This compound gear is the first reduction in a micro servo; 200,000 a year. It runs greased on a fixed pin, 1.185 mm across. Heights are in mm above the floor it turns over. A boss 2.8 across surrounds the pin up to 2.05 and carries the gear. The next gear on the pin begins at 4.2. All teeth are module 0.3, 20°. The driver, 6.0 from the pin, has 8 teeth, shift +0.5, from −0.1 to 1.0. The driven wheel, 6.45 from the pin, has 35 teeth, shift −0.5, from 3.25 to 3.95, and is 10.8 across. Below it there is room to a radius of 5.1. The gear turns at up to 5,750 rpm and takes 10 mN m at stall, either way.

The centres fix the teeth: 32 for the wheel and 8 for the pinion, shifted to suit their mates. The difficulty is the boss, which stands where a wheel's hub would be.

So the hub is a cup, 3.1 mm wide inside and 1.9 mm deep, that drops over the boss with 0.15 mm round it. Its floor runs on the boss's top. The wheel can then sit low, level with the driver, while the pinion is lifted to the driven wheel. Above the cup, 2.05 mm of bore guides the gear on the pin.

The pinion has just 0.375 mm of steel between bore and tooth root. Pressing a separate one on would close that bore, so I mould wheel, hub and pinion in one piece of 42CrMo4, ream the bore to 1.2 mm and harden it. The wheel is 0.7 mm wide, the pinion 1.25 mm, enough to cover the driven wheel through its float. Teeth on the pinion carry 10 / 1.2 = 8.3 N.

The model, in CadQuery:

```python
"""First gear. The wheel's underside is at z = 0, which is 0.15 above the brief's floor when the cup rests on the boss."""

import cadquery as cq
from math import acos, asin, cos, pi, radians, sin, tan

DRAFT = 0.5


class Gear:
    def __init__(self, module, teeth, shift, width, topping=0, pressure_angle=20):
        self.module = module
        self.teeth = teeth
        self.shift = shift
        self.width = width
        self.topping = topping  # taken off the tip diameter, so that the teeth keep a land
        self.pressure_angle = pressure_angle

    @property
    def tip_d(self):
        return self.module * (self.teeth + 2 + 2 * self.shift) - self.topping

    @property
    def root_d(self):
        return self.module * (self.teeth - 2.5 + 2 * self.shift)


MODULE = 0.3
SHIFT, TOPPING, ROOT_RADIUS = 0.5, 0.1, 0.3  # shift and root radius in modules
WHEEL_1 = Gear(MODULE, 32, -SHIFT, 0.7)
PINION_1 = Gear(MODULE, 8, SHIFT, 1.25, TOPPING)
BACKLASH = 0.015
HUB_D, HUB_H, CUP_D, CUP_H = 4.5, 2, 3.1, 1.9  # the first gear's hub is a cup over the middle pin's boss
EDGE = 0.1  # small chamfers and margins
MIDDLE_PIN_D = 1.2


def lean(height):
    """What a drafted wall moves over that height."""
    return height * tan(radians(DRAFT))


def drafted_pin(d, height, lead_in=0):
    """A boss, or the room of a hole, that narrows from z = 0; a hole may start with a lead-in."""
    foot = [(d / 2 + lead_in, 0), (d / 2, lead_in)] if lead_in else [(d / 2, 0)]
    return (
        cq.Workplane("XZ")
        .polyline([(0, 0), *foot, (d / 2 - lean(height - lead_in), height), (0, height)])
        .close()
        .revolve(360, (0, 0, 0), (0, 1, 0))
    )


def toothed(gear, z=0, gap_first=False):
    """The gear's section at height z, ready to extrude; a tooth lies on +x, or else a gap."""
    alpha = radians(gear.pressure_angle)
    pitch_r, root_r, tip_r = gear.module * gear.teeth / 2, gear.root_d / 2, gear.tip_d / 2
    base_r = pitch_r * cos(alpha)
    thickness = gear.module * (pi / 2 + 2 * gear.shift * tan(alpha)) - BACKLASH
    foot_r = max(root_r, base_r)
    blend = ROOT_RADIUS * gear.module if foot_r > root_r else 0
    spread = asin(blend / (root_r + blend))
    blend_r = (root_r + blend) * cos(spread)
    radii = [foot_r + (tip_r - foot_r) * (k / 5) ** 1.5 for k in range(6)]

    def flank(r, tooth, side, beyond=0):
        roll = acos(min(base_r / r, 1))
        half = thickness / (2 * pitch_r) + tan(alpha) - alpha - tan(roll) + roll + beyond
        angle = 2 * pi * (tooth + gap_first / 2) / gear.teeth + side * half
        return r * cos(angle), r * sin(angle)

    outline = cq.Workplane("XY", origin=(0, 0, z)).moveTo(*flank(root_r, 0, -1, spread))
    for tooth in range(gear.teeth):
        if blend:
            outline = outline.radiusArc(flank(blend_r, tooth, -1), blend).lineTo(*flank(foot_r, tooth, -1))
        outline = (
            outline.spline([flank(r, tooth, -1) for r in radii[1:]], includeCurrent=True)
            .radiusArc(flank(tip_r, tooth, 1), -tip_r)
            .spline([flank(r, tooth, 1) for r in radii[-2::-1]], includeCurrent=True)
        )
        if blend:
            outline = outline.lineTo(*flank(blend_r, tooth, 1)).radiusArc(flank(root_r, tooth, 1, spread), blend)
        outline = outline.radiusArc(flank(root_r, tooth + 1, -1, spread), -root_r)
    return outline.close()


def turned(*profile):
    """A turned blank from (diameter, z) corners."""
    return (
        cq.Workplane("XZ")
        .polyline([(d / 2, z) for d, z in profile])
        .close()
        .revolve(360, (0, 0, 0), (0, 1, 0))
    )


def bore(d, foot, top):
    """The room of a gear's bore, with a lead-in at its foot."""
    return turned((0, foot), (d + 2 * EDGE, foot), (d, foot + EDGE), (d, top), (0, top))


stock = 0

pinion_z = WHEEL_1.width + HUB_H
result = (
    toothed(WHEEL_1, gap_first=True)
    .extrude(WHEEL_1.width)
    .union(drafted_pin(HUB_D, pinion_z))
    .union(toothed(PINION_1, pinion_z).extrude(PINION_1.width))
    .cut(drafted_pin(CUP_D + 2 * lean(CUP_H), CUP_H, EDGE))
    .cut(bore(MIDDLE_PIN_D - 2 * stock, CUP_H, pinion_z + PINION_1.width))
)
```
